On a short circuit of around 1,300 A, a steel yoke around a breaker's conductor pulls this flap in by 7 degrees, and the flap has to knock a trip bar round; 100,000 a year. It hinges on a 3 mm pin between yoke ears 18 mm apart, shares that pin with a return spring 13.3 mm long and 5.2 mm across, and rests against a second 3 mm pin. From the hinge, with x up the panel and y out from it, the rest pin is at (-3.7, -7), the yoke's poles are 21 mm wide overall and face the flap roughly from y -10 to -29, and the bar's blade is at (-2.9, 52), 9.2 mm to each side, with a setting screw working on its centre line.

The magnet needs soft steel and the bar needs reach, so one DC01 stamping, 1.5 mm thick, does both. Below the hinge, a flap 21 mm wide and 13 mm high bridges the yoke's poles. Above it, two fingers reach 52 mm up to the blade. They run at the sides and leave the middle free for the setting screw.

Seven degrees at 52 mm is 6.3 mm of travel. The fingers start about 3 mm from the blade, so the flap gathers speed before it strikes and still pushes the blade about 3 mm.

The hinge is a channel 17.2 mm wide, with 0.4 mm to each yoke ear and 14.2 mm inside for the spring. Its holes are 3.2 mm. The web's inner face lies 5.2 mm from the hinge, where it meets the rest pin.

The part in OpenSCAD (millimetres):

```openscad
// Armature.

$fn = 96;

STEEL = 1.5;
YOKE_W = 21;
ARMATURE_W = 17.2;
WEB = 5.2;
FINGER_L = 52;

side = ARMATURE_W / 2;
bend_r = 1;  // inside radius of the folds
eps = 0.01;

function unit(v) = v / norm(v);

// Points of the arc of radius r that rounds corner p between a and b.
function arc(a, p, b, r) =
    let (
        u = unit(a - p),
        v = unit(b - p),
        half = acos(u * v) / 2,
        c = p + unit(u + v) * r / sin(half),
        from = p + u * r / tan(half) - c,
        start = atan2(from[1], from[0]),
        sweep = (180 - 2 * half) * sign(v[0] * u[1] - v[1] * u[0]),
        n = ceil($fn * abs(sweep) / 360)
    )
    [for (i = [0:n]) c + r * [cos(start + sweep * i / n), sin(start + sweep * i / n)]];

// A polygon of [x, y] or, for a rounded corner, [x, y, radius].
module outline(corners) {
    n = len(corners);
    xy = [for (c = corners) [c[0], c[1]]];
    polygon([
        for (i = [0:n - 1])
            each len(corners[i]) == 3
                ? arc(xy[(i + n - 1) % n], xy[i], xy[(i + 1) % n], corners[i][2])
                : [xy[i]]
    ]);
}

module rect(x0, x1, y0, y1) {
    translate([x0, y0]) square([x1 - x0, y1 - y0]);
}

// U-shaped section, folded from sheet, that runs along y.
module fold(start, end, tip = 5) {
    inner = side - STEEL;
    rotate([-90, -90, 0])
        translate([0, 0, start])
            linear_extrude(end - start)
                difference() {
                    outline([[-side, tip], [-side, -WEB - STEEL, bend_r + STEEL],
                             [side, -WEB - STEEL, bend_r + STEEL], [side, tip]]);
                    outline([[-inner, tip + eps], [-inner, -WEB, bend_r],
                             [inner, -WEB, bend_r], [inner, tip + eps]]);
                }
}

module finger() {
    linear_extrude(STEEL)
        outline([[1 - WEB, 10], [0, 10], [0, 11], [-8.4, 35, 3], [-8.4, FINGER_L - 4, 2],
                 [-5.7, FINGER_L, 1.2], [-7.8, FINGER_L + 2.5, 1],
                 [-10.8, FINGER_L + 2.5, 1.5], [-10.8, 31, 3], [1 - WEB, 14, 3]]);
}

module yoke_plate() {
    rotate([90, 0, 90])
        translate([0, 0, -WEB - STEEL])
            linear_extrude(STEEL) {
                rect(-13, -3, 3.2 - side, side - 3.2);
                offset(r = 1)
                    rect(-23.8 + 1, -10.8 - 1, -YOKE_W / 2 + 1, YOKE_W / 2 - 1);
            }
}

difference() {
    union() {
        intersection() {
            fold(-5, 12);
            linear_extrude(2 * YOKE_W, center = true)
                outline([[-8, -4], [4, -4, 3.5], [4, 3, 3], [0, 11], [-8, 11]]);
        }
        for (z = [-side, side - STEEL])  // fingers that reach the trip bar
            translate([0, 0, z]) finger();
        yoke_plate();
    }
    cylinder(d = 3.2, h = 2 * YOKE_W, center = true);
}
```
